- Anchors the pivot pin of one suspension arm inside the hull of a tracked carrier.
- Floor and side wall are 2.5 mm mild steel and meet at a right angle. The part belongs in that corner.
- The pin comes through the wall square to it, 18.5 mm above the floor's top face. Its M16 × 2 thread reaches 19.5 mm past the wall's inner face.
- A steel box-section cross member, 30 mm high, runs across the floor. Its near side is 20 mm from the pin's axis.
- Worst load: the arm bends the pin with 460 N m, which pulls on the thread with about 26 kN. The thin wall can't take this by itself.
- The hull is welded, then coated; the pin is fitted later from outside.
- 480 a year.

The block has to turn a 26 kN pull on a thread into load on thin sheet, so it should touch as much hull as it can. I saw it from S355 flat bar, which welds well to the mild steel hull, and drill and tap it in a jig.

It is 40 long, so with the pin in the middle its end meets the cross member 20 mm away. That gives three welded sides: floor, wall and cross member.

The thickness of 20 takes the whole 19.5 mm of the pin's thread, more than one diameter of M16. The height of 36 leaves 9.5 mm of steel over the hole and 10.5 under it. The thread runs right through, so there is no blind end to clean after coating.

CAD program (FreeCAD, mm):

```python
"""Pivot block."""

import FreeCAD as App
import Part
from FreeCAD import Vector

TUB_T = 2.5
FLOOR_Z = 145
POST = 20
FLOOR_TOP = FLOOR_Z + TUB_T
PIVOT_BLOCK = (40, POST, 36)  # welded to floor, wall and a cross member; a pivot pin is screwed into it
TRACK_T = 18
TREAD_H = 16
WHEEL_R = 60
WHEEL_Z = TREAD_H + TRACK_T + WHEEL_R
ARM_RISE = 72
PIVOT_Z = WHEEL_Z + ARM_RISE
BLOCK_HOLES = [(16, 0, PIVOT_Z - FLOOR_TOP)]
width = PIVOT_BLOCK[0]
height = PIVOT_BLOCK[2]
holes = BLOCK_HOLES

post = Part.makeBox(width, POST, height, Vector(-width / 2, -POST / 2, 0))
for d, x, z in holes:
    post = post.cut(Part.makeCylinder(d / 2, 2 * POST, Vector(x, -POST, z), Vector(0, 1, 0)))

result = post
Part.show(result)
```
